Please design the fixed base of a floor-mounted robot arm, 300 a year, for oily, dusty shops. Datum: floor and vertical turning axis; x points rearward, z up, mm.

- Floor plate: M10 threads at x, y ±95; Ø8 dowels at x −72, y ±104. Width up to 260.
- Reducer, from above: face z 212, spigot Ø116 down to z 189, twelve M6 on Ø133 from 15°.
- Gear case, from below: face z 196, five M6 on Ø133, 60° to 300°. Its 80 square motor hangs at x 54.5 down to z 8.
- Turret: Ø216, underside z 217, felt seal on Ø205.
- Stop pin: Ø16 × 70, x 120, top z 232, struck with 7 kN.
- Connector plate: 130 × 160 at x 189; M4 at y ±58, z 12, 84, 156.
- Closing plate: seat z 6; M4 at radius 102.5 (50°, 135°, 225°, 310°) and x 111, y ±30.
- Cable clips: M5 at y ±83, z 52.

Worst tilt 1.1 kN m, twist 840 N m.

The base has to be a hollow column with a deck inside and a cable box behind. At 300 a year that is a sand casting in A356, heat-treated to T6, with one core that leaves through the top, the underside and the rear window.

The column is Ø214 with 9 mm walls, the box 136 wide with 8 mm walls. The deck is 16 mm thick between its two milled faces, and its bore centres the reducer, with an O-ring recess at the top. Below, the opening lets the motor in.

The foot is about 230 square and 17 thick. It is relieved by 2.5 mm between four corner pads, so it stands on the metal round the anchors and doesn't rock. The tilt is worst over a corner, where it pulls one anchor with 1100 / (0.19 × √2) = 4.1 kN.

The stop pin sits 31 mm deep in a Ø32 boss, which hangs on a cross rib in the box, because the box's 8 mm roof alone gives it too short a seat.

The part in build123d (millimetres):

```python
"""Base."""

import math
from dataclasses import dataclass
from functools import cache
from build123d import *

ANCHOR_SEAT = 15.5
DRAFT = 1.2  # degrees, from the parting
STOCK = 2.5  # on machined faces of castings
LEAD_IN = 0.5
PITCH = {3: 0.5, 4: 0.7, 5: 0.8, 6: 1, 8: 1.25, 10: 1.5, 12: 1}
TAP_DRILL = {3: 2.5, 4: 3.3, 5: 4.2, 6: 5, 8: 6.8, 10: 8.5}
CLEARANCE = {3: 3.4, 4: 4.5, 5: 5.5, 6: 6.6, 8: 9, 10: 11}
COUNTERBORE = {3: 6.5, 4: 8, 5: 10, 6: 11, 8: 15}
DRILL_POINT = 140
CORD_SEAT = 1.5
CORD_ROOM = 2.8
FELT_W = 3
FELT_SEAT = 2.5
NOTCH_D, NOTCH_L = 3, 4  # zero marks, which the labels cover
UP = (Align.CENTER, Align.CENTER, Align.MIN)
DOWN = (Align.CENTER, Align.CENTER, Align.MAX)
SIDE = Plane.XZ  # sketches seen from the left: x to the rear, z up


def top(z, x=0, y=0):
    return Plane((x, y, z), (1, 0, 0), (0, 0, 1))


def under(z, x=0, y=0):
    return Plane((x, y, z), (1, 0, 0), (0, 0, -1))


def left(y, x=0, z=0):
    return Plane((x, y, z), (1, 0, 0), (0, -1, 0))


def rear(x, y=0, z=0):
    return Plane((x, y, z), (0, 1, 0), (1, 0, 0))


def polar(radius, angle):
    return radius * math.cos(math.radians(angle)), radius * math.sin(math.radians(angle))


def ring(pcd, count, start=0):
    return [polar(pcd / 2, start + 360 * k / count) for k in range(count)]


def grid(xs, ys):
    return [(x, y) for x in xs for y in ys]


def flipped(points):
    """The same points, seen from the other side."""
    return [(x, -y) for x, y in points]


@dataclass
class Holes:
    """A pattern of holes that open on a face. kind: drill, tap or ream. sink: the counterbore's diameter and depth."""
    name: str
    face: Plane
    points: list
    d: float
    depth: float
    kind: str = "drill"
    through: bool = False
    sink: tuple = (0, 0)
    fine: float = 0  # the pitch, if it isn't coarse
    point: float = DRILL_POINT

    @property
    def pitch(self):
        return self.fine or PITCH[self.d]

    @property
    def drill_d(self):
        return (self.d - self.fine if self.fine else TAP_DRILL[self.d]) if self.kind == "tap" else round(self.d - 0.2, 2) if self.kind == "ream" else self.d

    @property
    def drill_depth(self):
        return self.depth + (0 if self.through or self.kind == "drill" else 3 * self.pitch if self.kind == "tap" else 1)

    def tools(self):
        r, (sink_d, sink_depth) = self.d / 2, self.sink
        outline = [(0, 0), (sink_d / 2, 0), (sink_d / 2, -sink_depth), (r, -sink_depth)] if sink_d else [(0, 0), (r, 0)]
        outline.append((r, -self.depth))
        if not self.through and self.kind != "drill":
            outline += [(self.drill_d / 2, -self.depth), (self.drill_d / 2, -self.drill_depth)]
        outline.append((0, -self.drill_depth - (0 if self.through else self.drill_d / 2 / math.tan(math.radians(self.point / 2)))))
        return [self.face.location * Pos(x, y) * spun(outline) for x, y in self.points]


@dataclass
class Bore:
    """A round seat or spot face, height deep above its floor. hole: what the core leaves open; boss: a spigot left standing; fit: H7, with a lead-in."""
    name: str
    face: Plane
    d: float
    height: float
    hole: float = 0
    boss: float = 0
    fit: bool = False
    points: tuple = ((0, 0),)

    def tools(self):
        outline = [(self.boss / 2, 0), (self.d / 2, 0), (self.d / 2, self.height), (self.boss / 2, self.height)]
        if self.fit and not self.boss:
            outline[2:3] = [(self.d / 2, self.height - LEAD_IN), (self.d / 2 + LEAD_IN, self.height)]
        return [self.face.location * Pos(x, y) * spun(outline) for x, y in self.points]


@dataclass
class Facing:
    """A flat that the face mill crosses along the face's x."""
    name: str
    face: Plane
    length: float
    width: float
    height: float = 2 * STOCK

    def tools(self):
        return [self.face.location * Solid.make_box(self.length, self.width, self.height, top(0, -self.length / 2, -self.width / 2))]


@dataclass
class Pocket:
    """A flat-bottomed recess of any outline. band: how far in from the outline there is metal."""
    name: str
    face: Plane
    outline: Face
    height: float
    band: float = 0

    def tools(self):
        return [self.face.location * Solid.extrude(self.outline, (0, 0, self.height))]


@dataclass
class Groove:
    """What an end mill of this width cuts round a circle of diameter d, or straight down if d is 0. The face is its floor."""
    name: str
    face: Plane
    d: float
    width: float
    height: float

    def tools(self):
        inner, outer = max(0, (self.d - self.width) / 2), (self.d + self.width) / 2
        return [self.face.location * spun([(inner, 0), (outer, 0), (outer, self.height), (inner, self.height)])]


def tapped(name, face, points, size, depth, through=False):
    return Holes(name, face, points, size, depth, "tap", through)


def clearance(name, face, points, size, depth, sunk=0):
    return Holes(name, face, points, CLEARANCE[size], depth, "drill", True, (COUNTERBORE[size], sunk) if sunk else (0, 0))


def felt_groove(face, d):
    return Groove("felt groove", face.offset(-FELT_SEAT), d, FELT_W, FELT_SEAT)


def zero_notch(face, radius, angle):
    """One of an axis's two zero marks, 1 deep in the rim of its seam."""
    return Groove("zero notch", face.shift_origin(face.from_local_coords(polar(radius + NOTCH_D / 2 - 1, angle))).offset(-NOTCH_L), 0, NOTCH_D, NOTCH_L + 1)


def cord_seat(face, d):
    """The recess for an O-ring, at the mouth of a pilot bore."""
    return Bore("O-ring recess", face.offset(-CORD_SEAT), d + 2 * CORD_ROOM, CORD_SEAT, hole=d)


def machine(cuts):
    """Takes the listed features out of the part being built."""
    for feature in cuts:
        add(feature.tools(), mode=Mode.SUBTRACT)


def broken(profile):
    """A profile with its corners (r, z, chamfer) cut."""
    out = []
    for before, here, after in zip([profile[-1], *profile], profile, [*profile[1:], profile[0]]):
        corner = Vector(here[:2])
        cuts = [corner + (Vector(p[:2]) - corner).normalized() * here[2] for p in (before, after)] if len(here) > 2 else [corner]
        out += [(p.X, p.Y) for p in cuts]
    return out


def spun(profile):
    """A profile (r, z), revolved about z."""
    return Solid.revolve(Face(Wire.make_polygon([(r, 0, z) for r, z in broken(profile)])), 360, Axis.Z)


def rounded(*corners):
    """A flat outline through corners (x, y) or (x, y, radius)."""
    with BuildSketch(mode=Mode.PRIVATE) as outline:
        Polygon(*[c[:2] for c in corners], align=None)
        for x, y, radius in [c for c in corners if len(c) > 2]:
            fillet(outline.vertices().sort_by_distance((x, y, 0))[0], radius)
    face = outline.face()
    return face if face.normal_at().Z > 0 else -face


def oblong(x0, x1, y0, y1, radius=0):
    return rounded(*[(*c, radius) if radius else c for c in ((x0, y0), (x1, y0), (x1, y1), (x0, y1))])


def rise(run):
    return run * math.tan(math.radians(DRAFT))


def slab(outline, near, far, bevel=0, blend=0):
    """An outline in the parting plane y = 0, drawn out to y = -near and y = far with draft; its two faces' edges are bevelled or blended."""
    halves = []
    for depth in (near, far):
        with BuildPart(mode=Mode.PRIVATE) as half:
            extrude(SIDE * outline, amount=depth, taper=DRAFT)
            if bevel:
                chamfer(half.faces().sort_by(Axis.Y)[0].edges(), bevel)
            if blend:
                fillet(half.faces().sort_by(Axis.Y)[0].edges(), blend)
        halves.append(half.solid())
    return halves[0].fuse(halves[1].mirror(SIDE))


@dataclass(frozen=True)
class Reducer:
    """A reducer with its own output bearing. It seats on z = 0 and its output looks up. Pairs are (diameter, z)."""
    flange: tuple  # diameter, from z, to z
    back: tuple
    nose: tuple
    out: tuple
    pilot: float
    core: tuple  # carrier or flexspline: diameter, and the z where the output's disc begins
    bore: float
    holes: tuple  # case screws: circle, count, size, first angle
    out_holes: tuple
    out_depth: float
    keeper: tuple = ()  # circle and size

    @property
    def case_points(self):
        return ring(*self.holes[:2], self.holes[3])

    @property
    def out_points(self):
        return ring(*self.out_holes[:2], self.out_holes[3])

    @property
    def dowel(self):
        return polar(self.out_holes[0] / 2, 0)

    @property
    def keepers(self):
        """Two threads between the case screws, which hold the unit on its motor adapter until it is built in."""
        return ring(self.keeper[0], 2, self.holes[3] + 90 + 180 / self.holes[1])


J1_UNIT = Reducer((147, 0, 16), (116, -23), (116, 32), (100, 37), 60, (99, 25), 31, (133, 12, 6, 15), (82, 6, 8, 30), 0)  # hollow cycloidal 10C
BASE_R, BASE_WALL, SEAM_Z = 107, 9, 216
FOOT, FOOT_T, FOOT_CORNER, FOOT_RELIEF, RELIEF_W = 230, 17, 20, 2.5, 116
ANCHORS = grid((-95, 95), (-95, 95))
FOOT_DOWELS = [(-72, -104), (-72, 104)]
BOX_X, BOX_W, BOX_TOP, BOX_CORNER, BOX_WALL = 189, 136, 192, 25, 8
DECK_UNDER, DECK_TOP, DECK_PAD, J1_FELT = 196, 212, 160, 205
BOTTOM_Z = 6
BOTTOM_R = 108
BOTTOM_TAIL = (118, 54)
BOTTOM_SCREWS = [polar(102.5, a) for a in (50, 135, 225, 310)] + grid((111,), (-30, 30))
PANEL_WINDOW = (-51, 51, 18, 150)
PANEL_SCREWS = grid((-58, 58), (12, 84, 156))
STOP_X, STOP_PIN, STOP_SEAT, STOP_BOSS_D, STOP_RIB = 120, (16, 70), (162, BOX_TOP + 1), 32, (8, 166)  # pin's diameter and length; seat from and to; rib's width and lower edge
BOX_FLOOR = FOOT_RELIEF + 10
LEDGE_SCREWS, LEDGE_Z, LEDGE_T = grid((0,), (83, -83)), 52, 16  # the base's two clips hang under ledges
CASE_SCREWS = [polar(J1_UNIT.holes[0] / 2, a) for a in range(60, 301, 60)]  # the gear case's own, between the reducer's


def bottom_outline(play):
    with BuildSketch(mode=Mode.PRIVATE) as plate:
        Circle(BOTTOM_R + play)
        add(oblong(0, BOTTOM_TAIL[0] + play, -BOTTOM_TAIL[1] - play, BOTTOM_TAIL[1] + play, 12 + play))
        fillet(plate.vertices().filter_by(lambda v: abs(math.hypot(v.X, v.Y) - BOTTOM_R - play) < 0.01 and abs(abs(v.Y) - BOTTOM_TAIL[1] - play) < 0.01), 12 - play)
    return plate.face()


@cache
def base_skin():
    half, lean, low = FOOT / 2, rise(FOOT / 2), -STOCK - rise(FOOT / 2)
    with BuildPart(mode=Mode.PRIVATE) as foot:
        extrude(top(low) * rounded((-half, -half, FOOT_CORNER), (half, -half, FOOT_CORNER), (half + lean, 0), (half, half, FOOT_CORNER), (-half, half, FOOT_CORNER), (-half - lean, 0)), amount=2 * FOOT_T)
        add(slab(oblong(-FOOT, FOOT, low, FOOT_T + lean), half + 1, half + 1), mode=Mode.INTERSECT)
        fillet(foot.edges().filter_by(lambda e: e.bounding_box().min.Z > FOOT_T - 1 and e.bounding_box().size.X < FOOT), 2.5)
    back = BOX_X + STOCK + rise(BOX_W / 2)
    with BuildPart(mode=Mode.PRIVATE) as box:  # the connector box, blended into the column
        add(slab(rounded((0, -1.5), (back, -1.5), (back, BOX_TOP + 1.5, BOX_CORNER + 3), (0, BOX_TOP + 1.5)), BOX_W / 2, BOX_W / 2, blend=3.5))
        with Locations(top(-10)):
            Cylinder(BASE_R, SEAM_Z + 10, rotation=(0, 0, 180), align=UP)
        fillet(box.edges(Select.NEW), 6)
        with Locations(top(-2)):
            Box(FOOT + 20, FOOT + 20, 20, align=DOWN, mode=Mode.SUBTRACT)
    with BuildPart() as skin:
        with BuildSketch(Plane.XZ):  # the column, with its blend into the foot
            add(rounded((0, 1), (BASE_R + 6, 1), (BASE_R + 6, FOOT_T - 1), (BASE_R, FOOT_T + 2.5, 7), (BASE_R, SEAM_Z + STOCK), (0, SEAM_Z + STOCK + lean)))
        revolve(axis=Axis.Z)
        add(box.part)
        add(foot.part)
        with Locations(top(BOX_TOP - 2, STOP_X)):  # stock round the stop pin
            Cone(STOP_PIN[0] / 2 + 5, STOP_PIN[0] / 2 + 3, STOP_SEAT[1] + 1.5 - BOX_TOP + 2, align=UP)
    return skin.part


@cache
def base_room(prints=12):
    inner, side = BASE_R - BASE_WALL, BOX_W / 2 - BOX_WALL
    y0, y1, z0, z1 = PANEL_WINDOW
    deck_bore = J1_UNIT.back[0] / 2 - STOCK
    with BuildPart() as room:
        with BuildSketch(Plane.XZ):  # under the deck, through it and over it
            add(rounded((0, -prints), (inner, -prints), (inner, DECK_UNDER + 4, 5), (DECK_PAD / 2 + 4, DECK_UNDER + 4), (DECK_PAD / 2 - 2, DECK_UNDER - STOCK), (deck_bore, DECK_UNDER - STOCK), (deck_bore, DECK_TOP + STOCK),
                        (DECK_PAD / 2 - 4, DECK_TOP + STOCK), (DECK_PAD / 2, DECK_TOP - 2), (inner, DECK_TOP - 2, 5), (inner, SEAM_Z + prints), (0, SEAM_Z + prints)))
        revolve(axis=Axis.Z)
        revolve(Rot(0, 0, -35) * (SIDE * oblong(inner - 8, inner + 2.5, BOX_TOP - 20, DECK_UNDER + 3, 2)), Axis.Z, 70)  # room for the gear case
        extrude(left(side) * rounded((50, BOX_FLOOR), (BOX_X - 10, BOX_FLOOR, 5), (BOX_X - 10, BOX_TOP - BOX_WALL, BOX_CORNER - BOX_WALL), (50, BOX_TOP - BOX_WALL)), amount=2 * side)
        extrude(top(-prints) * oblong(50, 103, -45, 45, 8), amount=prints + 20)  # way in for the motor
        extrude(rear(BOX_X - 15) * oblong(y0, y1, z0, z1, 10), amount=15 + prints)
        extrude(left(side + 1) * oblong(STOP_X - STOP_RIB[0] / 2, STOP_X + STOP_RIB[0] / 2, STOP_RIB[1], BOX_TOP, 3), amount=2 * side + 2, mode=Mode.SUBTRACT)
        add(Pos(STOP_X, 0) * spun([(0, STOP_SEAT[0] - 9), (STOP_BOSS_D / 2, STOP_SEAT[0] - 9, 4), (STOP_BOSS_D / 2, BOX_TOP), (0, BOX_TOP)]), mode=Mode.SUBTRACT)
        for x, y in LEDGE_SCREWS:
            ends = sorted(math.copysign(run, y) for run in (abs(y) - 7, BASE_R))
            extrude(top(LEDGE_Z) * oblong(x - 7, x + 7, *ends, 5), amount=LEDGE_T, mode=Mode.SUBTRACT)
    return room.part


BASE_CUTS = [
    Facing("foot", under(0), FOOT + 8, FOOT + 8),
    Facing("relief along the foot", under(FOOT_RELIEF, 38), 320, RELIEF_W, 6),
    Facing("relief across the foot", under(FOOT_RELIEF).rotated((0, 0, 90)), FOOT + 8, RELIEF_W, FOOT_RELIEF),
    Facing("underside of the box", under(FOOT_RELIEF, 157.5).rotated((0, 0, 90)), BOX_W + 8, 80, 6),
    Pocket("recess for the bottom plate", under(BOTTOM_Z), bottom_outline(0.5), BOTTOM_Z, band=18),
    Bore("underside of the deck", under(DECK_UNDER), DECK_PAD + 6, STOCK, hole=J1_UNIT.back[0] - 2 * STOCK),
    tapped("bottom plate screws", under(BOTTOM_Z), flipped(BOTTOM_SCREWS[:4]), 4, 9),
    tapped("bottom plate screws in the box", under(BOTTOM_Z), flipped(BOTTOM_SCREWS[4:]), 4, 7, True),
    tapped("clip screws", under(LEDGE_Z), flipped(LEDGE_SCREWS), 5, 10),
    clearance("anchor holes", under(0), ANCHORS, 10, FOOT_T),
    Holes("locating dowel holes", under(0), FOOT_DOWELS, 8, 9, "ream"),
    Bore("top rim", top(SEAM_Z), 2 * BASE_R + 4, 2 * STOCK + 0.5, hole=2 * (BASE_R - BASE_WALL) - 1),
    Bore("reducer seat", top(DECK_TOP), DECK_PAD, STOCK, hole=J1_UNIT.back[0] - 2 * STOCK),
    Bore("reducer pilot", top(DECK_UNDER - STOCK), J1_UNIT.back[0], DECK_TOP - CORD_SEAT - DECK_UNDER + STOCK, hole=J1_UNIT.back[0] - 2 * STOCK, fit=True),
    cord_seat(top(DECK_TOP), J1_UNIT.back[0]),
    felt_groove(top(SEAM_Z), J1_FELT),
    zero_notch(top(SEAM_Z), BASE_R, 270),
    tapped("reducer and gear case screws", top(DECK_TOP), J1_UNIT.case_points + CASE_SCREWS, 6, DECK_TOP - DECK_UNDER, True),
    Bore("stop seat", top(STOP_SEAT[1], STOP_X), STOP_PIN[0] + 8, 8),
    Holes("stop pin's hole", top(STOP_SEAT[1]), [(STOP_X, 0)], STOP_PIN[0], STOP_SEAT[1] - STOP_SEAT[0], "ream"),
    Bore("anchor spot faces", top(ANCHOR_SEAT), 21, 3, points=ANCHORS),
    Facing("rear face", rear(BOX_X, 0, BOX_TOP / 2), BOX_W + 8, BOX_TOP + 4),
    tapped("connector plate screws", rear(BOX_X), PANEL_SCREWS, 4, 8),
]

with BuildPart() as base:
    add(base_skin())
    add(base_room(), mode=Mode.SUBTRACT)
    machine(BASE_CUTS)

result = base.part
```
